- Turns the drive of a toy's level motor through a right angle and passes it to the next gear.
- Datum: the seat it stands on, heights upwards. It turns on a fixed steel pin of 2.0 mm. A fixed boss above it ends at 6.4 mm.
- Input: a nylon pinion with 8 teeth, module 0.5, tip diameter 5.1 mm. Its axis is level at 6.8 mm and points at the pin. It reaches to 3 mm from the pin's axis. Ratio 3:1.
- Output: a nylon spur gear with 35 teeth, module 0.5, profile shift −0.35, at 11.25 mm centre distance and heights 0.2 to 2.4 mm. Ratio 3.5:1.
- That gear's hub, 5.2 mm across, rises past this part.
- 3,130 rpm; 2 mN m running, 10.5 mN m with the motor blocked.
- Greased; 100,000 a year.

Both mating gears are nylon, so this one is acetal, which slides well on nylon and needs no bush on a steel pin. One injection moulding carries both sets of teeth, which keeps them true to each other.

The ratios call for 24 crown teeth and a 10-tooth pinion. The crown teeth are 0.95 mm high on a disc of 14.1 × 1.2 mm, which passes the neighbour's hub with 1.6 mm to spare. They lie between radius 5.8 and 6.9 mm, within the motor pinion's length.

The lower pinion is 2.9 mm long, so it covers the whole face of the 2.2 mm gear. It can't lift off it either: the motor pinion's tips lie only 0.15 mm above the disc. A profile shift of 0.35 suits the mating gear's −0.35 and keeps the centre distance standard.

A 5.2 mm hub brings the length to 6 mm, which steadies the gear on its pin and ends 0.4 mm below the fixed boss. The bore is 2.1 mm.

CAD program (CadQuery, mm):

```python
"""Crown gear."""

import math
import cadquery as cq

RIB_DRAFT = 0.7
PLAY = 0.2
LEAD_IN = 0.3
MODULE = 0.5
PRESSURE_ANGLE = 20
BACKLASH = 0.05
MOTOR_PINION = (8, MODULE, 0.4, 0.7)  # teeth, module, profile shift and addendum in modules
CROWN_PINION = (10, MODULE, 0.35, 0.9)
MOTOR_CROWN_TEETH = 24
MOTOR_CROWN_TOOTH = [(5.8, 0.48, 0.17), (6.9, 0.68, 0.11)]  # radius, half width at the root and at the tip
MOTOR_CROWN_TOOTH_H = 0.95
CROWN_DISC_T = 1.2
ROOT_GAP = 0.15
RUN_BORE = 2.1
HUB_D = 5.2
CROWN_ANGLE = 9
GEAR_SEAT = 30
PINION_FACE = 2.9


def tan(angle):
    return math.tan(math.radians(angle))


def polar(radius, angle):
    return radius * math.cos(math.radians(angle)), radius * math.sin(math.radians(angle))


def pitch_radius(gear):
    return gear[0] * gear[1] / 2


def tip_radius(gear):
    return pitch_radius(gear) + gear[1] * (gear[2] + gear[3])


CROWN_SEAT = GEAR_SEAT + PINION_FACE - PLAY
MOTOR_Z = CROWN_SEAT + PINION_FACE + CROWN_DISC_T + ROOT_GAP + tip_radius(MOTOR_PINION)
GEAR_TOP = MOTOR_Z - 0.8


def turned(points):
    """A solid of revolution about Z, from (radius, height) points."""
    return cq.Workplane("XZ").polyline(points).close().revolve(360, (0, 0, 0), (0, 1, 0))


def spur(gear, turn=0):
    """An involute gear's outline, with a tooth at that angle."""
    teeth, module, shift, _ = gear
    pitch, tip = pitch_radius(gear), tip_radius(gear)
    base, root = polar(pitch, PRESSURE_ANGLE)[0], pitch - module * (1.25 - shift)
    thick = module * (math.pi / 2 + 2 * shift * tan(PRESSURE_ANGLE)) - BACKLASH

    def involute(radius):
        angle = math.acos(min(1, base / radius))
        return math.tan(angle) - angle

    def half_angle(radius):
        return math.degrees(thick / (2 * pitch) + involute(pitch) - involute(radius))

    foot = max(base, root)
    sketch = cq.Workplane("XY")
    for k in range(teeth):
        middle = turn + 360 * k / teeth

        def flank(radius, side):
            return polar(radius, middle + side * half_angle(radius))

        start = flank(root, -1)
        sketch = sketch.lineTo(*start) if k else sketch.moveTo(*start)
        if root < base:
            sketch = sketch.lineTo(*flank(foot, -1))
        sketch = (
            sketch.threePointArc(flank((foot + tip) / 2, -1), flank(tip, -1))
            .lineTo(*flank(tip, 1))
            .threePointArc(flank((foot + tip) / 2, 1), flank(foot, 1))
        )
        if root < base:
            sketch = sketch.lineTo(*flank(root, 1))
    return sketch.close()


def crown_tooth(tooth, height):
    """A tooth along X that stands on Z = 0, each flank folded along its outer diagonal."""
    (a, b, c, d), (e, f, g, h) = [
        [(r, -root, 0), (r, root, 0), (r, tip, height), (r, -tip, height)] for r, root, tip in tooth
    ]
    sides = [
        (a, b, c, d), (e, f, g, h), (a, b, f, e), (d, c, g, h),
        (b, c, f), (c, f, g), (a, d, e), (d, e, h),
    ]
    faces = [
        cq.Face.makeFromWires(cq.Wire.makePolygon([cq.Vector(*p) for p in side], close=True))
        for side in sides
    ]
    return cq.Solid.makeSolid(cq.Shell.makeShell(faces))


def bore(diameter, mouth, end):
    """A hole from its chamfered mouth at Z = mouth to Z = end."""
    radius, throat = diameter / 2, mouth + math.copysign(LEAD_IN, end - mouth)
    return turned([(0, mouth), (radius + LEAD_IN, mouth), (radius, throat), (radius, end), (0, end)])


top = GEAR_TOP - CROWN_SEAT
disc_top = PINION_FACE + CROWN_DISC_T
disc_radius = MOTOR_CROWN_TOOTH[1][0] + 0.15

disc_and_hub = turned([
    (0, PINION_FACE),
    (disc_radius, PINION_FACE),
    (disc_radius, disc_top),
    (HUB_D / 2, disc_top),
    (HUB_D / 2 - (top - disc_top) * tan(RIB_DRAFT), top),
    (0, top),
])

crown_teeth = (
    cq.Workplane("XY", origin=(0, 0, disc_top))
    .polarArray(0, 0, 360, MOTOR_CROWN_TEETH)
    .eachpoint(crown_tooth(MOTOR_CROWN_TOOTH, MOTOR_CROWN_TOOTH_H), True)
)

gear = (
    spur(CROWN_PINION, CROWN_ANGLE + 180 / CROWN_PINION[0])
    .extrude(PINION_FACE)
    .union(disc_and_hub)
    .union(crown_teeth)
    .cut(bore(RUN_BORE, 0, top))
)

result = gear
```
